Design the pull rod of a spring balancer on a palletizing arm. It links an eye on the moving arm to a piston behind a coil spring.

- Pull: 1.2 to 5.9 kN, cycling with every carton, over a stroke of 160 mm.
- Guide: a bronze bush, 30 mm bore and 30 long, between eye and piston. Dust gets on the rod.
- Front: the eye has an M20 thread 30 deep; its end face is the seat.
- Rear: the piston has a 20.2 mm bore and is 28 thick, held by an M20 nut 18 high.
- Eye seat to piston seat: 489.6 mm.
- Behind the piston's seat the housing's cap is 54 mm away, and the rod moves 2.6 toward it when the eye is unpinned.
- 300 a year.

Wear decides more than strength here: the rod slides in bronze with every carton, in dust. It is bright 42CrMo4 bar, ground and hard chromed, at 29.94 mm for 0.06 of play in the bush.

Both ends are turned down to M20. The step from 30 leaves a square shoulder at each end, and these set the 489.6 between eye and piston without any adjusting. At the eye a groove 16 in diameter and 5 long lets the thread run out, so the shoulder really seats. It is the weakest section, and at 5.9 kN it sees 29 MPa, low enough for endless cycling.

The front end is 26 long and stays clear of the bottom of the eye's thread. The rear end is 50 long: piston 28, nut 18 and 4 to spare. That leaves 4 to the cap, and 1.4 when the eye is unpinned.

The model, in build123d:

```python
"""Balancer rod. Z runs from the eye to the piston, and z = 0 is the axis of the trunnions on which the balancer swings:
the eye's seat lies at -296.6 and the piston's at 193."""

import math
from build123d import *

PEDESTAL_H = 350
J2 = (-350, PEDESTAL_H + 550)
LEAN = 5
TRUNNION = (230, 905)
LUG = (-14, -208)  # the balancer's pin, on the lower arm
POINT, HSS_POINT = (math.tan(math.radians(90 - angle / 2)) for angle in (140, 118))  # of a carbide drill, and of the drill press's


def polar(r, angle, about=(0, 0)):
    return about[0] + r * math.cos(math.radians(angle)), about[1] + r * math.sin(math.radians(angle))


LUG_PIN = polar(LUG[1], 180 + LEAN, polar(LUG[0], 90 + LEAN, J2))
BALANCER_SPAN = math.dist(LUG_PIN, TRUNNION)


def broken(profile):
    """Corners (diameter, z) of a turned profile; a third number chamfers that corner. Gives (radius, z)."""
    plain, points = [(p[0] / 2, p[1]) for p in profile], []
    for k, (corner, here) in enumerate(zip(profile, plain)):
        if len(corner) < 3:
            points.append(here)
            continue
        for other in (plain[k - 1], plain[(k + 1) % len(plain)]):
            f = corner[2] / math.dist(here, other)
            points.append((here[0] + (other[0] - here[0]) * f, here[1] + (other[1] - here[1]) * f))
    return points


def lathed(profile):
    """The half section of a turned piece, to be revolved about Z."""
    with BuildSketch(Plane.XZ) as sketch:
        Polygon(*broken(profile), align=None)
    return sketch.sketch


def cutter(holes):
    """What one of these holes takes away."""
    d, depth, lead = holes.d, holes.depth + 0.5 * holes.through, holes.lead
    if holes.sink:
        mouth = [(holes.sink[0], 0.5), (holes.sink[0], -holes.sink[1]), (d, -holes.sink[1])]
    else:
        mouth = [(d + 2 * lead, 0.5), (d + 2 * lead, 0), (d, -lead)] if lead else [(d, 0.5)]
    first, deep = holes.pilot
    if holes.through or holes.kind == "bore":
        floor = [(0, -depth)]
    else:
        floor = [(first, -depth), (first, -deep)] * (deep > depth) + [(0, -deep - (HSS_POINT if holes.jig else POINT) * first / 2)]
    with BuildPart() as tool:
        revolve(lathed([(0, 0.5), *mouth, (d, -depth), *floor]), Axis.Z)
    return tool.part


def drill(*table):
    """Cuts these lines of the hole table into the piece that is being built."""
    tools = [tool.moved(mouth) for holes in table for tool in [cutter(holes).solid()] for mouth in holes.mouths()]
    if tools:
        add(tools, mode=Mode.SUBTRACT)


def turned(profile, *table):
    with BuildPart() as part:
        revolve(lathed(profile), Axis.Z)
        drill(*table)
    return part.part


CAN_FRONT = -239
SPRING_AT = (CAN_FRONT - 20, 205)
GUIDE = (30, 36, 30)
EYE_NECK = 75
ROD_THREAD = 20
ROD_SHOULDERS = (round(EYE_NECK - BALANCER_SPAN, 1), SPRING_AT[1] - 12)
ROD_ENDS = (ROD_SHOULDERS[0] - 26, SPRING_AT[1] + 38)
BALANCER_ROD = [(0, ROD_ENDS[0]), (ROD_THREAD, ROD_ENDS[0], 1.5), (ROD_THREAD, ROD_SHOULDERS[0] - 5), (16, ROD_SHOULDERS[0] - 5), (16, ROD_SHOULDERS[0]),
                (GUIDE[0] - 0.06, ROD_SHOULDERS[0], 1), (GUIDE[0] - 0.06, ROD_SHOULDERS[1], 1), (ROD_THREAD, ROD_SHOULDERS[1]), (ROD_THREAD, ROD_ENDS[1], 1.5), (0, ROD_ENDS[1])]

result = turned(BALANCER_ROD)
```
